Each folding boom of a drone needs an inner end that turns on the hub's fold pin and holds a 25.4 mm boom tube; 1,600 are made a year. Let x run outward along the tube's axis and z upward, with the fold pin at x = 0. The 6 mm fold pin stands at y = -11 mm between cheeks 30 mm apart, with two flanged bushes, 8 mm outside, 4 mm long under a 1 mm flange. A stop pin at (0, 11) carries two 10 mm buffers, from 9 to 15 mm above and below the axis, each to be squeezed 0.5 mm. A 5 mm latch pin sits at (11, 9) and a 3 mm spring pin at (1.3, -18.4). A cable drum 17.6 mm high turns with the part round the fold pin, and its three wires go on into the tube. The rotor lifts with 41 N at x = 395 mm, the latch pulls with 400 N, and the boom folds 133 degrees towards -y.

Thrust tries to tip the root on its pin, so the bushes go as far apart as the cheeks allow. Two ears, 27.9 mm over their outsides, leave 0.1 mm for the bush flanges to turn. The bushes' seats are 23.9 mm apart, so each takes 41 × 395 / 23.9 = 680 N, or about 21 MPa on its seat.

An 18 mm gap between the ears clears the drum and latch link. The ears' stop faces at x = 4.5 mm give the buffers their squeeze.

The tube goes 22 mm into a 25.6 mm bore, with 0.1 mm all round for glue. A 20 mm way behind it passes the wires. Cross holes of 3.3 mm take a rivet in each side, which sets the tube's angle and backs up the glue.

6061-T6 is milled from solid, because the pin bores and tube socket must keep their places to each other. Beyond the octagonal body, the socket thins to a round sleeve with a 1.7 mm wall.

The part in build123d (millimetres):

```python
"""Boom root."""

import math
from build123d import *

LEAD = 0.3
PIN_Y = 11
CATCH_AT = (11, 9)
CATCH_D = 5
BUFFER_D = 10
BUFFER_GIVE = 0.5
ROD_D = 3
CRANK_R = 7.5
CRANK_ANGLE = -80
RIVET_HOLE = 3.3
ROOT_RIVET_X = 27
EAR_H = 27.9
EAR_GAP = 18
EAR_R = 7
BUSH_D = 8
ROOT_NECK, ROOT_SEAT, ROOT_ROUND, ROOT_END, ROOT_AF, ROOT_FACET, ROOT_SLEEVE, ROOT_WAY = 19, 21, 32, 43, 30, 7, 29, 20
TUBE_D = 25.4
GLUE_GAP = 0.1
ROOT_BORE = TUBE_D + 2 * GLUE_GAP
PRESS = 0.02
DOWN = (Align.CENTER, Align.CENTER, Align.MAX)


def outline(*corners):
    """A polygon; a third number rounds that corner."""
    with BuildSketch() as s:
        Polygon(*[c[:2] for c in corners], align=None)
        for c in corners:
            if len(c) > 2:
                fillet(s.vertices().sort_by_distance((c[0], c[1], 0))[0], c[2])
    return s.sketch


def octagon(af, facet):
    a, b = af / 2, af / 2 - facet
    return outline((a, -b), (a, b), (b, a), (-b, a), (-a, b), (-a, -b), (-b, -a), (b, -a))


def polar(r, angle, across=0):
    c, s = math.cos(math.radians(angle)), math.sin(math.radians(angle))
    return r * c - across * s, r * s + across * c


def bore(d, depth, lead=0):
    """A hole downward from each current location, with a lead-in or countersink."""
    Cylinder(d / 2, depth, align=DOWN, mode=Mode.SUBTRACT)
    if lead:
        Cone(d / 2, d / 2 + lead, lead, align=DOWN, mode=Mode.SUBTRACT)


FOLD_AT = (0, -PIN_Y)
CRANK_AT = (polar(CRANK_R, CRANK_ANGLE)[0], polar(CRANK_R, CRANK_ANGLE)[1] - PIN_Y)


def rivet_holes(x, z):
    with Locations(Location((x, 0, z), (90, 0, 0))):
        Cylinder(RIVET_HOLE / 2, ROOT_AF + 2, mode=Mode.SUBTRACT)


half, stop, lobe = ROOT_AF / 2, BUFFER_D / 2 - BUFFER_GIVE, -PIN_Y - CRANK_R - ROD_D
with BuildPart() as p:
    extrude(outline((-EAR_R, -half, 6), (-1, lobe, 4), (4, lobe, 4), (11, -half, 10), (ROOT_NECK, -half), (ROOT_NECK, half), (stop, half, 1), (stop, 2, 7), (-EAR_R, -8, 5)), amount=EAR_H / 2, both=True)
    Box(2 * ROOT_NECK, 50, EAR_GAP, mode=Mode.SUBTRACT)
    extrude(Plane.YZ.offset(ROOT_NECK) * octagon(ROOT_AF, ROOT_FACET), amount=ROOT_ROUND - ROOT_NECK)
    with Locations(Plane.YZ.offset(ROOT_END)):
        Cylinder(ROOT_SLEEVE / 2, ROOT_END - ROOT_ROUND, align=DOWN)
        bore(ROOT_BORE, ROOT_END - ROOT_SEAT, 0.5)
        bore(ROOT_WAY, ROOT_END - ROOT_NECK + 1)
    for at, d in ((FOLD_AT, BUSH_D), (CATCH_AT, CATCH_D - PRESS), (CRANK_AT, ROD_D - PRESS)):
        with Locations((*at, EAR_H / 2)):
            bore(d, EAR_H, LEAD)
    rivet_holes(ROOT_RIVET_X, 0)

result = p.part
```
